The motor driver's power transistors stand in two rows on top of a circuit board, and their heat has to get from the board's underside into the aluminium cover below. We need a piece to bridge that gap, one under each row, so 3,000 a year.

The gap is 2.0 mm, give or take the usual scatter of a turned cover and a screwed-down board. The underside carries live copper, at up to 28 V. From the motor's axis, the rows are centred at y = 15.7 and y = 26.7. Solder sockets poke down between them, from y = 19.1 to 23.4, and two more bound the outer row at x = ±14.4. The cover's inside wall is at radius 33, and the corner at its foot leaves the floor flat out to 32.6. The joint may get to 80 °C, and the cover comes off for repairs.

A soft silicone gap filler suits this: it conducts heat, insulates the live copper from the cover, and takes up the scatter in the gap. I cut it from sheet on a steel-rule die, as the shape is flat.

At 2.5 thick it's squeezed by 0.5, a fifth of its thickness, when the cover is screwed on. So it still touches both sides if the gap comes out a few tenths wide. The outline is 24 × 6 with R1.5 corners, and the same pad fits both rows. Centred under them, it lies 0.3 clear of the sockets and inside the cover's wall. Squeezed, it may bulge against the sockets, which does no harm since it insulates. It clings to the cover by its own tack, so there's no glue to scrape off after a repair.

CAD program (FreeCAD, mm):

```python
"""Thermal pad. At its free thickness; the cover squeezes it against the board under a row of power transistors.
The origin is the middle of the face on the cover, not the motor's axis"""

import FreeCAD as App
import Part
from FreeCAD import Vector

PAD_SIZE = (24, 6)
PAD_T = 2.5
PAD_R = 1.5

pad = Part.makeBox(*PAD_SIZE, PAD_T, Vector(-PAD_SIZE[0] / 2, -PAD_SIZE[1] / 2, 0))
upright = [e for e in pad.Edges if abs(e.BoundBox.ZLength - PAD_T) < 0.01]
pad = pad.makeFillet(PAD_R, upright)

result = pad
Part.show(result)
```
